In each hip of an eight-legged walker an upright servo is held by a tab at either end: one on a post, the other on a block. This member ties the two together behind the servo. With the servo's shaft as datum, the post lies from 17.25 to 24.25 mm outward and the block from 6.05 to 13.05 mm inward. Both have their back faces 7 mm behind the shaft, their tops level with the tab seat, and a 3 mm dowel hole 7 mm below that level, midway across the 7 mm thickness and 5 mm deep, for a dowel 8 mm long. The servo's case comes to 5.8 mm behind the shaft and must not be touched. When the servo stalls, 0.13 N m passes from block to post. Eight a year, for indoor use, remade by hand when broken.

The wall is 37.3 mm of 14 x 7 mm spruce strip, reaching from the block's inner face to the post's outer one. It stands on edge with its 14 mm upright, which gives each joint a glue area of 14 x 7 mm.

Both ends have a rebate 7 mm long and 0.7 deep. The shoulders set the distance between post and block, and so the pitch of the servo's screws. They also bring the middle of the wall to 6.3 mm behind the shaft, 0.5 mm clear of the case.

A 3 mm dowel hole, 3.5 deep, sits in each rebate. At that section the wood is 6.3 mm thick and 11 mm wide beside the hole, so the stall torque bends it with 6 x 130/(11 x 6.3²) = 1.8 MPa. The piece is symmetrical end for end and fits left and right legs.

The part in OpenSCAD (millimetres):

```openscad
/*
Hip wall, lying on its back. Origin on the back face at the block's end, midway up the wall; x runs toward the post, z toward the servo.

The servo's shaft is at x = 13.05, z = 13.3, and runs along y.
*/

$fn = 96;
eps = 0.01;

CASE_LENGTH = 22.8;
CASE_WIDTH = 11.6;
CASE_NEAR = CASE_WIDTH / 2;
CASE_FAR = CASE_LENGTH - CASE_NEAR;
STRIP_THICK = 7;
STRIP_WIDTH = 14;
STRIP_EDGE = 0.5;
SERVO_PLAY = 0.25;
WALL_REBATE = 0.7;
DOWEL_D = 3;
DOWEL_SHALLOW = 3.5;
POST_X = CASE_FAR + SERVO_PLAY;
BLOCK_X = -CASE_NEAR - SERVO_PLAY - STRIP_THICK;
WALL_LENGTH = POST_X + STRIP_THICK - BLOCK_X;

// A length of the hip strip along x, lying on its wide face.
module strip(length) {
    rotate([90, 0, 90])
        linear_extrude(length)
            translate([0, STRIP_THICK / 2])
                offset(r = STRIP_EDGE)
                    square([STRIP_WIDTH - 2 * STRIP_EDGE, STRIP_THICK - 2 * STRIP_EDGE], center = true);
}

// The rebate across the end at x = 0, with its dowel hole.
module housing(depth) {
    translate([-eps, -STRIP_WIDTH / 2 - eps, STRIP_THICK - depth])
        cube([STRIP_THICK + eps, STRIP_WIDTH + 2 * eps, depth + eps]);
    translate([STRIP_THICK / 2, 0, STRIP_THICK - depth - DOWEL_SHALLOW])
        cylinder(d = DOWEL_D, h = DOWEL_SHALLOW + eps);
}

difference() {
    strip(WALL_LENGTH);
    housing(WALL_REBATE);
    translate([WALL_LENGTH, 0, 0])
        mirror([1, 0, 0])
            housing(WALL_REBATE);
}
```
